This plate joins a steerable drive wheel to a vehicle's chassis. The datum is the chassis face and the steering axis; depths run down, angles from one of the ring screws.
- Chassis: twelve M6 on a 134 mm circle and six M6 on a 186 mm circle, both starting at 0°. M8 at 80 mm/200°, 77 mm/277.5° and 81 mm/99.5°.
- Fixed ring below: face at 8 mm, 196 mm across, with a 146 mm recess 2 mm deep. Six M6 threads on a 160 mm circle; a 6 mm dowel at 88 mm/30° stands 4 mm above that face.
- Turning ring inside it: top at 10.5 mm. Its 8 mm stop pin, at 55 mm radius, reaches up to 5.5 mm. It must stop 145° either side of 148°, against 1.5 kN.
- A cable sleeve of 56 mm sits in the centre.
- Load: 4.9 kN upward with 500 Nm of tilt.
- Dry, dusty indoor air. 400 a year.

The chassis must lie flat on this plate while a ring turns close beneath it. I turn it from a laser-cut C45 blank, 205 mm across, which leaves 6.5 mm outside the outer M6 threads. Steel suits the short threads and the stop.

The plate is 8 mm thick, with a 146 mm pilot 1.5 mm deep that centres the ring. It ends 1 mm above the turning ring. The dowel's hole is 6.2 mm, because the dowel only sets the angle.

Six countersunk M6 screws leave the top flush. The tilt pulls the worst one with 4 × 500 / (0.16 × 6) = 2.1 kN, less 0.8 kN from the weight.

The stop is a milled arc 9 mm wide and 5 mm deep, so it leaves 4.5 mm of plate above it. The pin engages 4 mm, and 1.5 kN on 8 × 4 mm is 47 MPa. Blackening protects the steel indoors.

CAD program (build123d, mm):

```python
"""Top plate."""

from collections import namedtuple
from math import cos, degrees, dist, radians, sin
from build123d import *

Turned = namedtuple("Turned", "outside inside edge")
Thread = namedtuple("Thread", "d pitch core clear head seat")  # tap drill, clearance hole, cap head, counterbore
M6 = Thread(6, 1, 5, 6.6, 10, 11)
M8 = Thread(8, 1.25, 6.8, 9, 13, 14)
SUNK_HEAD = 2.24  # ISO 10642 head, in thread diameters
SLIP = 0.04  # off the shaft of a pilot
LEAD_IN = 0.5
MOUTH = 0.3  # chamfer of tapped and reamed holes
STEER_STOP = 145
PLATE_D, PLATE_T, PLATE_TURN = 205, 8, 32
PLATE_PILOT_D, PLATE_PILOT_H = 146, 1.5
PLATE_SCREW_R = 80
PLATE_SCREWS = 6
CHASSIS_CIRCLES = [(67, 12), (93, 6)]  # radius and number of the M6 holes; the chassis screws go in 8 at most
CHASSIS_M8 = [(80, 200), (77, 277.5), (81, 99.5)]  # radius, angle
PLATE_DOWEL_AT, PLATE_DOWEL_DEPTH, PLATE_DOWEL_HOLE = (88, 30), 5, 6.2  # the pilot centres, the dowel only clocks
SLEEVE_D = 56
PLATE_UNDER = -PLATE_T - PLATE_PILOT_H
TOP_PLATE = Turned([(PLATE_PILOT_D - SLIP, PLATE_UNDER, -PLATE_T), (PLATE_D, -PLATE_T, 0)], [(SLEEVE_D, PLATE_UNDER, 0)], LEAD_IN)
INNER_SCREW_R = 55
STOP_AT = (INNER_SCREW_R, 180)
STOP_PIN_D = 8
STOP_GROOVE_W, STOP_GROOVE_DEPTH = 9, 5
STOP_GROOVE_HALF = STEER_STOP - degrees((STOP_GROOVE_W - STOP_PIN_D) / 2 / STOP_AT[0])
STOP_GROOVE = (STOP_AT[0], STOP_AT[1] - PLATE_TURN - STOP_GROOVE_HALF, 2 * STOP_GROOVE_HALF)


def polar(radius, angle):
    return radius * cos(radians(angle)), radius * sin(radians(angle))


def circle_of(radius, count, start=0):
    return [polar(radius, start + 360 * k / count) for k in range(count)]


PLATE_SCREW_XY = circle_of(PLATE_SCREW_R, PLATE_SCREWS)


def contour(shape):
    """The half section of a turned shape as (radius, z) corners, up the outside and down the bore, with its edges chamfered."""
    inside = shape.inside or [(0, shape.outside[0][1], shape.outside[-1][2])]
    sharp = [(d / 2, z) for d, *ends in shape.outside for z in ends] + [(d / 2, z) for d, *ends in inside for z in ends][::-1]
    corners = []
    for before, here, after in zip(sharp[-1:] + sharp, sharp, sharp[1:] + sharp[:1]):
        convex = (here[0] - before[0]) * (after[1] - here[1]) > (here[1] - before[1]) * (after[0] - here[0])
        size = min(shape.edge, 0.3 * dist(before, here), 0.3 * dist(here, after))
        if convex and here[0] > 0 and size > 0.1:
            corners += [tuple(h + (o - h) * size / dist(here, other) for h, o in zip(here, other)) for other in (before, after)]
        else:
            corners.append(here)
    return corners


def half_section(shape):
    with BuildSketch(Plane.XZ) as section:
        Polygon(*contour(shape), align=None)
    return section.sketch


def arc_slot(arc, width):
    """A round-ended slot along an arc (radius, start, sweep) about the origin."""
    with BuildSketch() as slot:
        with BuildLine(mode=Mode.PRIVATE) as middle:
            CenterArc((0, 0), *arc)
        SlotArc(middle.edge(), width)
    return slot.sketch


def from_below(z, places):
    return Locations(*[Location((x, y, z), (180, 0, 0)) for x, y in places])


def eased(d, depth=None):
    """A reamed or tapped hole with a chamfered mouth."""
    CounterSinkHole(d / 2, d / 2 + MOUTH, depth, 90)


with BuildPart() as plate:
    revolve(half_section(TOP_PLATE), Axis.Z)
    with Locations(*PLATE_SCREW_XY):
        CounterSinkHole(M6.clear / 2, SUNK_HEAD * M6.d / 2, counter_sink_angle=90)
    for radius, count in CHASSIS_CIRCLES:
        with PolarLocations(radius, count):
            eased(M6.d)
    with Locations(*[polar(*place) for place in CHASSIS_M8]):
        eased(M8.d)
    with from_below(-PLATE_T, [polar(*PLATE_DOWEL_AT)]):
        eased(PLATE_DOWEL_HOLE, PLATE_DOWEL_DEPTH)
    extrude(Pos(Z=PLATE_UNDER) * arc_slot(STOP_GROOVE, STOP_GROOVE_W), STOP_GROOVE_DEPTH, dir=(0, 0, 1), mode=Mode.SUBTRACT)

result = plate.part
```
